A socket's lid should swing shut by itself when the plug is pulled, whichever way up the connector lies. The lid weighs about 0.1 kg, with its centre some 55 mm from the hinge pin, so it needs at least 60 N·mm at every angle, down to shut. It opens by 105°.

The spring goes round an 8 mm arbor on the pin, 18 long, between knuckles 18.4 apart. One end bears on the housing, 16 behind the pin and 13.7 below it. The other lies in a groove in the lid's arm, whose floor is 5.75 below the pin's axis; with the lid shut it runs forward, and the groove has room for 18. Rain gets in. One per connector, 20,000 a year.

Torque about a pin, in a short space, calls for a torsion coil. Stainless 301 wire needs no coating in the rain, and a spring coiler makes it in one go.

The wire is 1.4 thick, in about ten turns of 10.1 mean diameter once fitted. It is 17.2 long over the coils and fits between the knuckles. The inside is 8.7 with the lid at 87°. Opening winds the coil tighter, but only by 0.05 more at 105°, so it never grips the 8 mm arbor.

The rate is 193,000 × 0.189/(π × 10.1 × 10.2) = 113 N·mm per radian. Opening the lid by 105° adds 207 N·mm, but a lid that is nearly shut needs its 60 too. So the spring must already be wound up by 35° with the lid shut, which gives 113 × 0.61 = 69 N·mm there and 276 at full opening. The bending stress from that is 276/0.27 = 1,020 MPa, or 1,140 on the inside of the coil, within reach of hard-drawn spring wire with a strength of some 1,800. Fewer turns would raise both.

Both legs are straight: 20 long to reach the housing, 16 in the arm's groove.

The program draws the spring free, as the coiler makes it: 9.83 turns of 10.45 mean diameter. That is 87 + 35 = 122° slacker than it sits with the lid at 87°. Coiled to the shape it has there, it would be slack and couldn't shut the lid: its end would only lift off the housing.

The part in CadQuery (millimetres):

```python
"""Lid spring."""

from math import cos, radians, sin
import cadquery as cq

LID_OPEN = 87
PRELOAD = 35  # degrees that the spring is wound up with the lid shut
SPRING_WIRE, COIL_R, COILS, COIL_PITCH, FIXED_LEG, LID_LEG, LEG_RISE = 1.4, 5.05, 10, 1.55, 20, 16, 25
COIL_ANGLE = 360 * COILS + LID_OPEN - LEG_RISE  # fitted, with the lid at 87 degrees
FREE_ANGLE = COIL_ANGLE - LID_OPEN - PRELOAD
FREE_R = COIL_R * COIL_ANGLE / FREE_ANGLE  # the same wire in fewer turns


def polar(radius, angle):
    return radius * cos(radians(angle)), radius * sin(radians(angle))


def spring_path():
    """The lid spring's wire about Z, the pin's axis: housing leg, coils, lid leg.

    Drawn free, as it is coiled; once fitted, -Y points behind the pin and 25 degrees down.
    """
    length = COIL_PITCH * COIL_ANGLE / 360
    helix = cq.Wire.makeHelix(360 * length / FREE_ANGLE, length, FREE_R, center=cq.Vector(0, 0, -length / 2))
    coil = helix.Edges()[0]
    start, end = coil.startPoint(), coil.endPoint()
    first = cq.Edge.makeLine(start - cq.Vector(0, FIXED_LEG, 0), start)
    last = cq.Edge.makeLine(end, end + cq.Vector(*polar(LID_LEG, FREE_ANGLE + 90), 0))
    return first, coil, last


first, coil, last = spring_path()
path = cq.Wire.assembleEdges([first, coil, last])
spring = (
    cq.Workplane("ZX", origin=first.startPoint().toTuple())
    .circle(SPRING_WIRE / 2)
    .sweep(cq.Workplane(obj=path), transition="transformed")
)

result = spring
```
